Fixes the right front corner of a 2U server case to a 19-inch rack and carries one pull handle. The case's weight rests on rails.

Datum: case middle (x, right positive), case rear face (y, forward), underside (z); mm.

- Rack, EIA-310: panel edge x = 241.3, M6 screws at x = 232.55, z = 21.8 and 66.25. Front face y = 520; the back must lie flat on the rack.
- Case side: inner face x = 213.8; M3 screws pass through at y = 496, z = 14 and 61, into the front wall's flange, which is made to suit this part's thickness.
- In front of y = 516 only a rib 5 high is left of the side. Above z = 71.5 the side steps inwards, and in front of y = 500 it is cut away above z = 70.
- Handle: two M4 screws from behind, x = 224, z = 12 and 76; pull 100 N.
- 3,000 a year, and as many mirrored.

An angle does the job: one leg inside the case's side, the other on the rack.

The handle screws set the thickness. Their heads must sink flush in the back, and an M4 seat 1.5 mm deep doesn't fit in 1.2 mm sheet, so the ear is 2 mm galvanised steel. Strength follows easily. The handle pulls 11 mm outside the inner leg, and 100 N x 11 mm gives about 30 MPa even at the leg's screw holes, where 57 mm of height is left.

The inner leg runs back to y = 488. It is clamped between case side and front wall by the same two screws, so it needs no threads. It is cut away above z = 70 behind y = 508, clear of the side's step, and below z = 5.5 to pass over the rib.

Rack holes are slots of 10 x 6.6 mm, since racks vary in width. The ear is laser-cut, folded once to a 2 mm inside radius, countersunk and tumbled, with no dedicated tool.

CAD program (CadQuery, mm):

```python
"""Right ear."""

import cadquery as cq

T = 1.2
SINK_HOLE = 3.8
SIDES = (-1, 1)
HALF, DEPTH, HEIGHT = 215, 520, 88
INSIDE = HALF - T
SILL_RIB = 5                                 # height of the rib left of the case's side in front of y = 516
EAR_SCREWS = [(496, 14), (496, 61)]
EAR_T, PANEL_W, RACK_PITCH, RACK_Z, RACK_SLOT = 2, 482.6, 465.1, (21.8, 66.25), (10, 6.6)
EAR_CORNER, EAR_HEEL = 4, 217
EAR_TONGUE, EAR_NECK = (488, SILL_RIB + 0.5, 70), 508  # inside the case's side; the heel passes over its rib
HANDLE_X = 224
HANDLE_SPAN = 64
HANDLE_Z = [HEIGHT / 2 + s * HANDLE_SPAN / 2 for s in SIDES]
HANDLE_SINK_D, HANDLE_SINK_HOLE = 7.5, 4.5   # seat of an M4 undercut flat head


end, low, high = EAR_TONGUE

# The folded sheet, bent to an inner radius of its own thickness
ear = (
    cq.Workplane("XY")
    .moveTo(INSIDE - EAR_T, end)
    .lineTo(INSIDE - EAR_T, DEPTH - 2 * EAR_T)
    .tangentArcPoint((2 * EAR_T, 2 * EAR_T))
    .lineTo(PANEL_W / 2, DEPTH)
    .lineTo(PANEL_W / 2, DEPTH - EAR_T)
    .lineTo(INSIDE + EAR_T, DEPTH - EAR_T)
    .tangentArcPoint((-EAR_T, -EAR_T))
    .lineTo(INSIDE, end)
    .close()
    .extrude(HEIGHT)
    .edges("|Y").edges(">X").fillet(EAR_CORNER)
)

# Clearance under the heel, and the rack slots
heel = cq.Workplane("XY", origin=(0, end, 0)).box(EAR_HEEL, DEPTH - end, low, centered=False)
slots = (
    cq.Workplane("XZ", origin=(0, DEPTH, 0))
    .pushPoints([(RACK_PITCH / 2, z) for z in RACK_Z])
    .slot2D(*RACK_SLOT)
    .extrude(DEPTH - end)
)

# The tongue's upper end and its screw holes
neck = (
    cq.Workplane("XY", origin=(INSIDE - EAR_T, end, high))
    .box(EAR_T, EAR_NECK - end, HEIGHT - high, centered=False)
)
screws = (
    cq.Workplane("YZ", origin=(INSIDE, 0, 0))
    .pushPoints(EAR_SCREWS)
    .circle(SINK_HOLE / 2)
    .extrude(-EAR_T)
)
ear = ear.cut(heel).cut(slots).cut(neck).cut(screws)

# Handle holes, countersunk from the back
result = (
    ear.copyWorkplane(cq.Workplane("XZ", origin=(0, DEPTH - EAR_T, 0)))
    .pushPoints([(HANDLE_X, z) for z in HANDLE_Z])
    .cskHole(HANDLE_SINK_HOLE, HANDLE_SINK_D, 90)
)
```
